A portable welding robot stands on switchable magnets. Turning the upper magnet disc switches one on or off, and this part passes the turning from a hand lever to the disc. Heights are from the disc's top face.

- Disc: Ø47.4, with two 5.3 mm holes for 5 mm pins, 14 mm to one side of the axis and 12 mm to the other.
- Chamber ceiling at 4.5. A wave washer, 17 × 24 mm, works under it in 0.9 mm.
- Plain bush from 4.5 to 14.5, bore 16 mm, which closes by about 0.03 when pressed in.
- A 6 mm cross pin at 20 meets the stops, square to the line of the disc's holes.
- A loose sleeve, bore 12, fills 31.5 to 45 and needs a seat below it.
- Lever socket: bore 12, from 45 to 55.5, with a 5 mm pin at 50.5, parallel to the cross pin.
- Torque: 150 N at 120 mm, 18 N m.
- It must draw no flux from the magnet. Damp, dusty air.
- 900 a year.

The part lies on a strong magnet, so it is stainless 303, which is not magnetic and turns well. It is one turned piece, 55 mm long.

A Ø38 × 3.6 mm collar covers the disc's holes and leaves 0.9 mm under the ceiling for the washer. Its two pin holes sit at 14 and 12 mm, so the disc goes on one way only. The pins press in with 0.02 mm.

The journal is Ø15.91. The pressed bush measures about 15.97, which leaves 0.06 mm of play. At 31.5 mm the shaft steps down to Ø11.96, and that shoulder seats the sleeve. The end stops 0.5 mm short of the socket's floor, so the lever rests on the sleeve and not on the spindle's tip. The spindle is made without the lever pin's hole, as the pin presses into lever and spindle alike, and holes finished apart would not line up within 0.02 mm. The lever's designer is asked to draw the lever's at Ø4.8. With the lever seated on the sleeve and its hole parallel to the cross pin's, drill on through the spindle and ream both to Ø4.98. Keep the two together with their sleeve, since lever and sleeve come off again to let the spindle up through the bush, and a sleeve of another length would put the holes out of line.

The weakest section is the thin end at the lever pin's hole: 18,000 N mm × 6 / 1,180 mm⁴ is about 90 MPa in shear, which 303 bears.

CAD program (build123d, mm):

```python
"""Magnet spindle. z = 0 is the underside of the magnet's block, 45.5 mm below the disc's top face."""

from build123d import *

LEAD = 0.5  # lead-in chamfer
BREAK = 0.3
PLAY = 0.04  # off a spigot's diameter
TIGHT = 0.02  # interference of a pressed shaft or pin
POLE_FLOOR = 5
MAGNET_H = 20
SHIM_T = 0.5
MAGNET_PIN = 5
DRIVE_PINS = (-14, 12)
MAGNET_TOP = POLE_FLOOR + 2 * MAGNET_H + SHIM_T
SPINDLE_D = 16
SPINDLE_COLLAR = 38
SPINDLE_COLLAR_T = 3.6
SPINDLE_TIP = 12
SPINDLE_JOURNAL = SPINDLE_D - 0.09  # runs free in the bush, whose bore closes as it is pressed in
CROSS_PIN = 6
CROSS_PIN_Z = 65.5
CROSS_PIN_TURN = -90
LEVER_Z = 96
LEVER_FLAT = 5.5
LEVER_SOCKET = 10.5
LEVER_HUB_Z = 77
DOWN = (Align.CENTER, Align.CENTER, Align.MAX)


def radial(r, angles, z):
    return [Rot(0, 0, a) * Pos(r, 0, z) * Rot(0, 90, 0) for a in angles]


def half_section(*corners, blends=()):
    """The section of a round piece from its corners (r, z) or (r, z, chamfer); blends are (r, z, radius)."""
    points = []
    for before, here, after in zip(corners[-1:] + corners[:-1], corners, corners[1:] + corners[:1]):
        at = Vector(here[:2])
        points += [at + (Vector(other[:2]) - at).normalized() * here[2] for other in (before, after)] if len(here) > 2 else [at]
    with BuildSketch(Plane.XZ) as section:
        with BuildLine():
            Polyline(*points, close=True)
        make_face()
        for r, z, radius in blends:
            fillet(section.vertices().sort_by_distance((r, z))[0], radius)
    return section.sketch


def holes(places, d, depth):
    with Locations(*places):
        Cylinder(d / 2, depth, align=DOWN, mode=Mode.SUBTRACT)


r, tip, collar, top = SPINDLE_JOURNAL / 2, (SPINDLE_TIP - PLAY) / 2, MAGNET_TOP + SPINDLE_COLLAR_T, LEVER_Z - LEVER_FLAT + LEVER_SOCKET - LEAD
with BuildPart() as part:
    revolve(half_section((0, MAGNET_TOP), (SPINDLE_COLLAR / 2, MAGNET_TOP, BREAK), (SPINDLE_COLLAR / 2, collar, BREAK), (r, collar),
                         (r, LEVER_HUB_Z, LEAD), (tip, LEVER_HUB_Z), (tip, top, LEAD), (0, top)))
    holes([Pos(x, 0, collar) for x in DRIVE_PINS], MAGNET_PIN - TIGHT, SPINDLE_COLLAR_T)
    holes(radial(SPINDLE_D / 2, [CROSS_PIN_TURN], CROSS_PIN_Z), CROSS_PIN - TIGHT, SPINDLE_D)
    # The lever pin's hole, at LEVER_Z, is drilled through from the lever's and reamed in both together

result = part.part
```
